At the front of a street washer a small mast holds the upper end of the tool's lifting strut. This part is the crosspiece that closes the mast; 30 a year.

Datum is the middle of the crosspiece. It rests on two legs of 31.75 mm square tube that lean inward by 19.5°; their centre lines pass 163 to either side at its mid-height. Two welded plates, 6.35 thick and 31.75 apart, stand astride the middle and hold the strut's pin 127 above and 66 ahead. If the tool catches while lifting, the strut pulls down and slightly forward with up to 6.9 kN. A spacer between the plates has a 15.9 mm round peg that drops vertically into the crosspiece's middle. It stands in spray.

The strut pulls off-centre, so this bar is bent and twisted together, and the peg's hole weakens it just where the bending is greatest. I use solid S355 square bar, 31.75 to match the legs.

At the hole, half the pull acts 144 mm from the leg: 3,450 N × 144 mm = 497 N m. The 17 mm hole leaves 14.75 mm of width, so the section is 14.75 × 31.75² / 6 = 2,478 mm³ and the stress 200 MPa, against a yield of 345 at this thickness. A 3 mm tube with the same hole and its usual 6 mm corner radius has only about 1,350 mm³ there: it would be at about 370, over its own yield of 355. Twist is mild: 333 N m toward each leg gives about 50 MPa.

The ends are sawn at 19.5°, flush with the legs' outer faces, which makes the bar 360 long at mid-height and lets the corners be welded closed. The hole goes right through and gives the peg about 1 mm of play after coating.

CAD program (FreeCAD, mm):

```python
"""Mast top. The origin is its middle; x runs along the bar, y points up and z ahead."""

import math
import FreeCAD as App
import Part
from FreeCAD import Vector

RAIL_ZS = (272, 510)
STUB = 38.1
POST = 31.75
MAST_FOOT_X = 221
MAST_TOP_X = 163
MAST_TOP_Z = 693
MAST_BASE = RAIL_ZS[1] + STUB / 2
MAST_LEAN = math.degrees(math.atan2(MAST_FOOT_X - MAST_TOP_X, MAST_TOP_Z - MAST_BASE))
MAST_PEG_HOLE = 17
MAST_BAR = (POST, POST)  # the strut twists the top of the mast, which is of solid bar


def arm_bar(length, mitres, section):
    """Solid bar on edge, along x about the origin. Mitres lean in y."""
    height, depth = section
    left, right = (math.tan(math.radians(mitre)) * height / 2 for mitre in mitres)
    outline = Part.makePolygon([
        Vector(-length / 2 - left, -height / 2, -depth / 2),
        Vector(length / 2 - right, -height / 2, -depth / 2),
        Vector(length / 2 + right, height / 2, -depth / 2),
        Vector(-length / 2 + left, height / 2, -depth / 2),
        Vector(-length / 2 - left, -height / 2, -depth / 2),
    ])
    return Part.Face(outline).extrude(Vector(0, 0, depth))


length = 2 * MAST_TOP_X + POST / math.cos(math.radians(MAST_LEAN))
top = arm_bar(length, (MAST_LEAN, -MAST_LEAN), MAST_BAR)
top = top.cut(Part.makeCylinder(MAST_PEG_HOLE / 2, 2 * POST, Vector(0, -POST, 0), Vector(0, 1, 0)))

result = top
Part.show(result)
```
